This is the left side of a benchtop gantry's base, 300 a year. Measure x inward from its outer face, y back from the machine's front datum, z up from the bench.

- Ends: y 10 and 478; panels on M4 at x 13, z 42 and 82.
- Column on the outer face: M6 at y 375 and 440, z 42 and 82; 4 mm dowels at (y 364, z 42) and (428, 82). It brings 100 N down and 25 N sideways, 360 mm above its foot.
- Three cross bars resting at z 101: M5 at x 32, y 91.5, 241.5, 391.5; dowels at y 101 and 401.
- Deck, 2 mm, top at z 123, edge at x 23.
- Floor under z 16.5: at x 15, M4 at y 25, 170, 320, 465 and M6 feet at y 60, 420.
- Cable grommet, 20 mm: y 407, z 62.
- Top at z 125: M6 slot nuts.

Everything except the holes is constant along y, so this is a 6063-T6 extrusion, cut to 468 mm and drilled.

The outer wall is 5 mm, too thin for the column's M6 threads. Two ribs, 11 mm thick at z 42 and 82, deepen it to 18 mm there. The column's side load makes 25 x 0.36 = 9 N m; over 40 mm of height that is about 113 N on each of two screws, which is little. The M4 end screws run into the same ribs.

A 5 mm shelf carries the cross bars, and an 8 mm flange at the bottom gives thread for floor and feet. The deck slides into a 2.6 mm groove, which leaves room for its paint. The slot on top has an 8 mm mouth over a 15 x 6 mm channel.

The column's dowel holes are reamed 3.98 to grip their pins. The cross bars bring theirs with them, so those holes are 4.02.

CAD program (CadQuery, mm):

```python
"""Left side rail."""

import cadquery as cq

PITCH = {2: 0.4, 3: 0.5, 4: 0.7, 5: 0.8, 6: 1.0}
CLEAR = {2: 2.4, 3: 3.4, 4: 4.5, 5: 5.5, 6: 6.6}
DOWEL_TIGHT = 3.98
DOWEL_SLIP = 4.02

BASE_HALF, BASE_BOTTOM, BASE_TOP = 220, 15, 125
RAIL_FRONT = 10
RAIL_REAR = 478
SHEET = 1.5
DECK_T = 2
DECK_TOP = 123
FLOOR_TOP = BASE_BOTTOM + SHEET
RIB_Z, RIB_IN = (42, 82), 13
BAR = 20
BAR_Y = (96, 246, 396)
BAR_SCREW_X = 188
BAR_SCREW_Y = -4.5
BAR_DOWEL_Y = 5
SHELF_Z = DECK_TOP - DECK_T - BAR
FLOOR_SCREW_Y, FOOT_Y, FOOT_IN = (25, 170, 320, 465), (60, 420), 15
SIDE_RAIL = [(0, FLOOR_TOP), (24, FLOOR_TOP), (24, 24.5), (5, 24.5), (5, 36.5), (18, 36.5), (18, 47.5), (5, 47.5),
             (5, 76.5), (18, 76.5), (18, 87.5), (5, 87.5), (5, 96), (40, 96), (40, SHELF_Z), (5, SHELF_Z), (5, 113),
             (22.5, 113), (22.5, 118), (25.5, 118), (25.5, 120.7), (22.5, 120.7),
             (22.5, 123.3), (25.5, 123.3), (25.5, BASE_TOP), (15.5, BASE_TOP), (15.5, 122.5), (19, 122.5),
             (19, 116.5), (4, 116.5), (4, 122.5), (7.5, 122.5), (7.5, BASE_TOP), (0, BASE_TOP)]
BUSH_HOLE = 20
COLUMN_Y = 355
COLUMN_SCREW_Y = (20, 85)
FOOT_DOWELS = list(zip((9, 73), RIB_Z))
RISER_LOW = (407, 62)

cable_hole = True

side = cq.Workplane("YZ")
shelf = cq.Workplane("XY", origin=(0, 0, SHELF_Z))
floor = cq.Workplane("XY", origin=(0, 0, FLOOR_TOP))
front = cq.Workplane("XZ", origin=(0, RAIL_FRONT, 0))
rear = cq.Workplane("XZ", origin=(0, RAIL_REAR, 0))

column_screws = [(COLUMN_Y + y, z) for y in COLUMN_SCREW_Y for z in RIB_Z]
column_dowels = [(COLUMN_Y + y, z) for y, z in FOOT_DOWELS]
bar_screws = [(BASE_HALF - BAR_SCREW_X, y + BAR_SCREW_Y) for y in BAR_Y]
bar_dowels = [(BASE_HALF - BAR_SCREW_X, y + BAR_DOWEL_Y) for y in BAR_Y[::2]]
rib_ends = [(RIB_IN, z) for z in RIB_Z]

part = (
    rear.polyline(SIDE_RAIL).close().extrude(RAIL_REAR - RAIL_FRONT)
    .faces("<X").edges(">Z").fillet(1)
    .cut(side.pushPoints(column_screws).circle(6 / 2).extrude(18))
    .cut(side.pushPoints(column_dowels).circle(DOWEL_TIGHT / 2).extrude(18))
    .cut(shelf.pushPoints(bar_screws).circle(CLEAR[5] / 2).extrude(-5))
    .cut(shelf.pushPoints(bar_dowels).circle(DOWEL_SLIP / 2).extrude(-5))
    .cut(floor.pushPoints([(FOOT_IN, y) for y in FLOOR_SCREW_Y]).circle(4 / 2).extrude(8))
    .cut(floor.pushPoints([(FOOT_IN, y) for y in FOOT_Y]).circle(6 / 2).extrude(8))
)

for d, depth in ((4, 10), (4 - PITCH[4], 10 + 3 * PITCH[4])):
    part = part.cut(front.pushPoints(rib_ends).circle(d / 2).extrude(-depth))
    part = part.cut(rear.pushPoints(rib_ends).circle(d / 2).extrude(depth))

if cable_hole:
    part = part.cut(side.center(*RISER_LOW).circle(BUSH_HOLE / 2).extrude(5))

result = part
```
